The drone's battery rests on this part and is swapped many times a day by people in gloves.

Datum: centre of the four posts below; x right seen from the front, y aft.

- Posts: M4 at (±143, ±76).
- Pack: 254 x 150 x 95 mm, 6.5 kg, centred at x = -3. It sits on two rubber strips, 1 mm thick and 7 wide, along y = ±68. Its plug head juts out at the left end, from 6 mm above the pack's underside, between y = -16 and 50.
- A 16 mm wide strap goes round pack and tray at x = 4, where the pack is 148 wide.
- The pack can be lifted 12 mm at most, then leaves to the left.
- The tank's filler cap turns in front of the tray and at its height: centre (0, -173), 87.2 mm to the tips of its grips, with 1.2 mm of sideways play on its neck.

The pack must not slide endways if the strap is loose. A landing reaches 2 g, 128 N. Wash water must not stand under the pack. 200 a year.

Only 12 mm of lift is available, so low lips hold the pack endways. They are 8 mm high and 100 wide, and stand 5.5 mm above the pack's underside, with 0.5 mm of play at each end. The left one ends 0.5 mm under the plug head, so it can't be higher.

The tray is laser-cut from 1.5 mm 5052-H32, which bends at a radius of its own thickness, and anodised. The lips are folded up from the sheet itself, with 3 mm reliefs beside them. That leaves an arm about 32 mm wide at each corner, reaching out to its post. At 2 g each arm carries 32 N at up to 24.5 mm: 0.78 N m, or 65 MPa.

Two 19 x 4 slots pass the strap close to the pack's sides. Twenty slots of 54 x 12 drain the water and save 50 g. They stop short of the rubber strips, which lie on solid metal.

A straight front edge would be only 0.8 mm from the filler cap's grips, and a loose cap shifts by 1.2 mm, so it would catch there. That edge therefore has a recess 3 mm deep and 60 long, centred at x = 0. A loose cap then clears it by 0.8 + 3 - 1.2 = 2.6 mm. This leaves 5 mm of metal in front of the strap's slot.

The part in build123d (millimetres):

```python
"""Battery tray."""

import math
from build123d import *

def corners(x, y):
    return [(x, y), (-x, y), (-x, -y), (x, -y)]


CLEAR = {3: 3.4, 4: 4.5, 5: 5.5, 6: 6.6, 8: 8.4}
RAIL_X = 143
TRAY_L = 310
TRAY_W = 170
TRAY_T = 1.5
TRAY_POST_Y = 76
CAP_RECESS_L, CAP_RECESS = 60, 3  # length and depth of the front edge's recess, which clears the filler cap's grips
LIP_W, LIP_H, LIP_RELIEF, LIP_PLAY = 100, 8, 3, 0.5  # a lip at each end of the pack, which is lifted over it
BATTERY = (254, 150, 95)
CELL_W = 148
BATTERY_X = -3
STRAP_W = 16
STRAP_X = 4
Y = Vector(0, 1, 0)
CUT = Mode.SUBTRACT


def outline(points):
    """A face through corners (x, y) or (x, y, radius)."""
    edges, runs = [], []
    for before, corner, after in zip(points[-1:] + points[:-1], points, points[1:] + points[:1]):
        p, radius = Vector(*corner[:2]), corner[2] if len(corner) > 2 else 0
        a, b = (Vector(*before[:2]) - p).normalized(), (Vector(*after[:2]) - p).normalized()
        half = math.acos(max(-1, min(1, a.dot(b)))) / 2
        reach = radius / math.tan(half) if radius else 0
        runs.append((p + a * reach, p + (a + b).normalized() * (radius / math.sin(half) - radius) if radius else None, p + b * reach))
    for (start, middle, end), following in zip(runs, runs[1:] + runs[:1]):
        if middle:
            edges.append(Edge.make_three_point_arc(start, middle, end))
        if (following[0] - end).length > 1e-6:
            edges.append(Edge.make_line(end, following[0]))
    face = Face(Wire(edges))
    return face if face.normal_at().Z > 0 else -face


def oblong(x0, x1, y0, y1, radius=0):
    return outline([(x0, y0, radius), (x1, y0, radius), (x1, y1, radius), (x0, y1, radius)])


def along_y(sketch, y0, y1, mode=Mode.ADD):
    extrude(Plane.XZ.offset(-y0) * sketch, y1 - y0, dir=Y, mode=mode)


def lip_x(side):
    """The inner face of a lip."""
    return BATTERY_X + side * (BATTERY[0] / 2 + LIP_PLAY)


t, notch = TRAY_T, LIP_W / 2 + LIP_RELIEF
with BuildPart() as part:
    with BuildSketch():
        RectangleRounded(TRAY_L, TRAY_W, 8)
        for side in (-1, 1):
            add(oblong(lip_x(side) - side * 2 * LIP_RELIEF, side * TRAY_L, -notch, notch, 1), mode=CUT)
        add(oblong(lip_x(-1) + t, lip_x(1) - t, -LIP_W / 2, LIP_W / 2))
        add(oblong(-CAP_RECESS_L / 2, CAP_RECESS_L / 2, -TRAY_W, CAP_RECESS - TRAY_W / 2, 2), mode=CUT)
        with Locations(*corners(RAIL_X, TRAY_POST_Y)):
            Circle(CLEAR[4] / 2, mode=CUT)
        with Locations(*[(STRAP_X, j * (CELL_W / 2 + 1)) for j in (-1, 1)]):
            SlotOverall(STRAP_W + 3, 4, mode=CUT)
        with Locations(*[(i * x, j * 34) for i in (-1, 1) for j in (-1, 1) for x in range(22, 110, 20)]):
            SlotOverall(54, 12, rotation=90, mode=CUT)
    extrude(amount=t)
    for side in (-1, 1):
        x, step = lip_x(side), side * t
        along_y(outline([(x - step, 0), (x + step, 0, 2 * t), (x + step, LIP_H), (x, LIP_H), (x, t, t), (x - step, t)]), -LIP_W / 2, LIP_W / 2)

result = part.part
```
